Two battery packs, each 94 x 186 x 132 mm and 5.25 kg, with upright edges rounded to a 6 mm radius, must go into a drone as one load, pushed in from the rear by a gloved hand. From the aircraft's centre, y aft, the packs are centred at y = -90 and 99, each held by a 25 x 1.2 mm strap. The carrier runs on two nylon strips, 12 mm wide, at x = ±44, between walls 106.5 mm apart. At the front, y = -187, a fixed bridge leaves a tunnel 29 mm wide that reaches 3.7 mm above the strips. At (0, 201) an M5 thumb screw comes up from below to lock it. A landing presses both packs down at 8 g. Sixty are needed a year.

The carrier needs pockets on top, a thin tongue level with its underside and strap grooves underneath, so it is milled from 8 mm 6061 plate.

It is 105 mm wide, which leaves 0.75 mm a side between the walls. Each pack sits in a pocket 4.8 mm deep with 1 mm of total play, so the pocket takes the sideways loads and the strap only holds the pack down. The floor is 3.2 mm thick. Windows of 72 x 66 mm lighten it but stop at x = ±36, so the floor over the strips is broken only where the straps pass.

The straps pass through slots beside the packs and lie in grooves 1.6 mm deep underneath, where a 1.2 mm strap can't drag. A tongue 22 mm wide and 3.2 mm thick enters the tunnel and holds the nose down. The tail has a 66 x 22 mm slot for the hand, and the M5 thread for the lock.

CAD program (FreeCAD, mm):

```python
"""Battery sled. A pocket for each pack, whose strap passes through two slots and a groove; the tail is the handle."""

import FreeCAD as App
import Part
from FreeCAD import Vector

UP = Vector(0, 0, 1)
DOWN = Vector(0, 0, -1)


def both(value):
    return (-value, value)


BATTERY = (94, 186, 132)
BATTERY_Y = (-90, 99)
SLED_HALF, SLED_T, SLED_FLOOR, SLED_Y, SLED_NOSE, SLED_WINDOW, PACK_PLAY = 52.5, 8, 3.2, (-187, 196), 4, (72, 66), 1
SLED_TONGUE, SLED_TAIL, SLED_HANDLE, SLED_LOCK = (11, 11), (40, 240), (66, 22, 221), (0, 201, 0)  # tongue: half width, length; tail: half width, end; the hand's slot and its y
SLED_LOCK_HOLE = (Vector(*SLED_LOCK[:2], SLED_T), DOWN, 5, SLED_T)
TONGUE_ROOT = 3.3
STRAP_SLOT = (3.2, 30)
STRAP_GROOVE = 1.6


def block(xs, ys, zs):
    """A box between two values on each axis."""
    return Part.makeBox(xs[1] - xs[0], ys[1] - ys[0], zs[1] - zs[0], Vector(xs[0], ys[0], zs[0]))


def uprights(shape):
    """The vertical edges of a prism, which alone have their centres at half its height."""
    middle = shape.BoundBox.Center.z
    return [e for e in shape.Edges if abs(e.CenterOfMass.z - middle) < 1e-4]


def rounded_block(size, radius, y, zs):
    """A block centred on x = 0 and the given y, with rounded upright edges."""
    box = block(both(size[0] / 2), [y + v for v in both(size[1] / 2)], zs)
    return box.makeFillet(radius, uprights(box))


def slot(length, width, x, y, rotation=0):
    """A round-ended slot through the sled, given by its overall length."""
    r = width / 2
    s = length / 2 - r
    edges = [
        Part.LineSegment(Vector(-s, -r, 0), Vector(s, -r, 0)).toShape(),
        Part.Arc(Vector(s, -r, 0), Vector(s + r, 0, 0), Vector(s, r, 0)).toShape(),
        Part.LineSegment(Vector(s, r, 0), Vector(-s, r, 0)).toShape(),
        Part.Arc(Vector(-s, r, 0), Vector(-s - r, 0, 0), Vector(-s, -r, 0)).toShape(),
    ]
    solid = Part.Face(Part.Wire(edges)).extrude(UP * SLED_T)
    solid.Placement = App.Placement(Vector(x, y, 0), App.Rotation(UP, rotation))
    return solid


def drill(point, way, d, depth):
    """Threads stand at their major diameter."""
    return Part.makeCylinder(d / 2, depth, point, way)


def sled_plate():
    (front, back), (tongue, reach), (tail, end) = SLED_Y, SLED_TONGUE, SLED_TAIL
    half = [(tongue - SLED_NOSE, front - reach), (tongue, front - SLED_NOSE), (tongue, front), (SLED_HALF - SLED_NOSE, front), (SLED_HALF, front + 4 * SLED_NOSE), (SLED_HALF, back), (tail, back + 14), (tail, end)]
    outline = half + [(-x, y) for x, y in half[::-1]]
    points = [Vector(x, y, 0) for x, y in outline + outline[:1]]
    plate = Part.Face(Part.makePolygon(points)).extrude(UP * SLED_T)
    plate = plate.makeFillet(14, [e for e in uprights(plate) if abs(e.CenterOfMass.y - end) < 1e-4 and abs(e.CenterOfMass.x) > 1])
    plate = plate.makeFillet(8, [e for e in uprights(plate) if abs(e.CenterOfMass.y - back - 14) < 1e-4])
    plate = plate.makeFillet(TONGUE_ROOT, [e for e in uprights(plate) if abs(e.CenterOfMass.y - front) < 1e-4 and abs(e.CenterOfMass.x) < tongue + 1])
    return plate


def pack_pockets():
    size = (BATTERY[0] + PACK_PLAY, BATTERY[1] + PACK_PLAY)
    return [rounded_block(size, 6.5, y, (SLED_FLOOR, SLED_FLOOR + SLED_T)) for y in BATTERY_Y]


width, length, _ = BATTERY
part = sled_plate()
part = part.cut(block(both(SLED_HALF), (SLED_Y[0] - SLED_TONGUE[1], SLED_Y[0]), (SLED_FLOOR, SLED_T)))
for pocket in pack_pockets():
    part = part.cut(pocket)
for y in BATTERY_Y:
    for dy in both(length / 4 + 4):
        part = part.cut(rounded_block(SLED_WINDOW, 8, y + dy, (0, SLED_T)))
    for x in both((width + STRAP_SLOT[0]) / 2 - 0.1):
        part = part.cut(slot(*STRAP_SLOT[::-1], x, y, rotation=90))
part = part.cut(slot(*SLED_HANDLE[:2], 0, SLED_HANDLE[2]))
for y in BATTERY_Y:
    part = part.cut(block(both(SLED_HALF), [y + v for v in both(STRAP_SLOT[1] / 2 + 1)], (0, STRAP_GROOVE)))
part = part.cut(drill(*SLED_LOCK_HOLE))

result = part.removeSplitter()
Part.show(result)
```
